A robot's wrist reducer is driven by a 9 mm wide toothed belt of 5 mm HTD pitch from a 20-tooth motor pulley, and this driven pulley has to slow it by 1.2. It seats on a shaft shoulder and an 11 mm shaft that is 14 mm long, with a 4 mm key and an M4 end screw that also clamps a 1 mm disc, 42 mm across, against the pulley. Measured out from the shoulder, the belt runs at 5 to 14 mm, the reducer's face stands at 2.5 with a 22 mm recess round the shaft, and a cover lies at 19.5. Peak torque is 1.8 N m and speed 3,900 rpm; the belt must go on after the pulley is fitted. 1,000 a year.

A ratio of 1.2 on 20 teeth asks for 24, with a tip diameter of 24 × 5 / π − 1.14 = 37.06 mm. The belt pulls with 1.8 / 0.0191 = 94 N, so 6061-T6 is strong enough and keeps the inertia low. The blank is turned, the grooves are milled, the keyway is broached, and anodising guards the teeth against wear.

An 18 mm hub reaches into the reducer's recess and holds a 42 mm flange 1 mm clear of the reducer's face. There is only this one flange. The outer end stays open so that the belt slides on, and the clamped disc then guides the other edge.

The teeth are 10.5 mm long for the 9 mm belt. At 15 mm overall, the pulley stands 1 mm past the shaft's end, so the screw clamps it and not the shaft. Disc and a low screw head still fit under the cover.

CAD program (FreeCAD, mm):

```python
"""Pulley 24."""

import math
import FreeCAD as App
import Part
from FreeCAD import Vector


def polar(r, angle, centre=(0, 0)):
    return centre[0] + r * math.cos(math.radians(angle)), centre[1] + r * math.sin(math.radians(angle))


MOTOR_W = {"shaft": (11, 22), "key": 4}
BELT_PITCH = 5
BELT_LINE = 0.57
GROOVE_R, GROOVE_DEPTH, GROOVE_FLARE, GROOVE_TIP_R = 1.6, 2.2, 6, 0.5  # the HTD 5M groove: root radius, depth, flank angle, tip radius
PULLEY_HUB = (18, 3.5)
PULLEY_FLANGE = 1
PULLEY_L = 15


def half_section(profile):
    """The face that a piece is turned from: (radius, z) in the XZ plane."""
    return Part.Face(Part.makePolygon([Vector(r, 0, z) for r, z in profile + profile[:1]]))


def block(x0, x1, y0, y1, z0, z1):
    return Part.makeBox(x1 - x0, y1 - y0, z1 - z0, Vector(x0, y0, z0))


def broken(profile, c):
    """The profile with its outer corners chamfered."""
    out = []
    for a, p, b in zip(profile[-1:] + profile[:-1], profile, profile[1:] + profile[:1]):
        into, away = (p[0] - a[0], p[1] - a[1]), (b[0] - p[0], b[1] - p[1])
        la, lb = math.hypot(*into), math.hypot(*away)
        square = abs(into[0] * away[1] - into[1] * away[0] - la * lb) < 1e-9
        if square and min(la, lb) > 2.4 * c:
            out.append((p[0] - into[0] / la * c, p[1] - into[1] / la * c))
            out.append((p[0] + away[0] / lb * c, p[1] + away[1] / lb * c))
        else:
            out.append(p)
    return out


def stepped(outside, inside, c):
    """A half section from steps (diameter, from, to) outside and inside, both in rising z."""
    up = [(d / 2, z) for d, *span in outside for z in span]
    down = [(d / 2, z) for d, *span in inside for z in span][::-1]
    return broken(up + down, c)


def pulley_tip(teeth):
    return round(teeth * BELT_PITCH / math.pi - 2 * BELT_LINE, 2)


def pulley_section(teeth, hub=PULLEY_HUB, hole=MOTOR_W["shaft"][0], length=PULLEY_L):
    top = hub[1] + PULLEY_FLANGE
    return stepped([(hub[0], 0, hub[1]), (round(pulley_tip(teeth)) + 5, hub[1], top), (pulley_tip(teeth), top, length)], [(hole, 0, length)], 0.3)


def key_top(d, w):
    return d / 2 + {4: 1.8, 6: 2.8}[w]


def keyway(d, w, z0, z1):
    return block(0, key_top(d, w), -w / 2, w / 2, z0, z1)


def groove_arcs(teeth):
    """Tip, root and tip of the groove on +X, each as start, middle and end; its flanks lie between them."""
    tip = pulley_tip(teeth) / 2
    root, across = (tip - GROOVE_DEPTH + GROOVE_R, 0), GROOVE_R + GROOVE_TIP_R
    side = polar(across, 90 + GROOVE_FLARE, root)
    along = side[0] * math.cos(math.radians(GROOVE_FLARE)) + side[1] * math.sin(math.radians(GROOVE_FLARE))
    centre = polar(math.sqrt((tip - GROOVE_TIP_R) ** 2 - math.hypot(*side) ** 2 + along ** 2) - along, GROOVE_FLARE, side)
    land = math.degrees(math.atan2(centre[1], centre[0]))
    upper = [polar(GROOVE_TIP_R, a, centre) for a in (land, (land + GROOVE_FLARE - 90) / 2, GROOVE_FLARE - 90)]
    floor = [polar(GROOVE_R, a, root) for a in (90 + GROOVE_FLARE, 180, 270 - GROOVE_FLARE)]
    return upper, floor, [(u, -v) for u, v in upper[::-1]]


def pulley(teeth, hub, length):
    z = hub[1] + PULLEY_FLANGE
    upper, floor, lower = [[Vector(x, y, z) for x, y in arc] for arc in groove_arcs(teeth)]
    start, end = upper[0], lower[2]
    out = Vector(1, 0, 0)
    outline = Part.Wire([
        Part.Arc(*upper).toShape(),
        Part.makeLine(upper[2], floor[0]),
        Part.Arc(*floor).toShape(),
        Part.makeLine(floor[2], lower[0]),
        Part.Arc(*lower).toShape(),
        Part.makeLine(end, end + out),
        Part.makeLine(end + out, start + out),
        Part.makeLine(start + out, start),
    ])
    groove = Part.Face(outline).extrude(Vector(0, 0, length))
    grooves = [groove.rotated(Vector(0, 0, 0), Vector(0, 0, 1), i * 360 / teeth) for i in range(teeth)]
    body = half_section(pulley_section(teeth, hub, length=length)).revolve(Vector(0, 0, 0), Vector(0, 0, 1), 360)
    return body.cut(grooves).removeSplitter()


teeth = 24

piece = pulley(teeth, PULLEY_HUB, PULLEY_L)
piece = piece.cut(keyway(MOTOR_W["shaft"][0], MOTOR_W["key"], 0, PULLEY_L))

result = piece.removeSplitter()
Part.show(result)
```
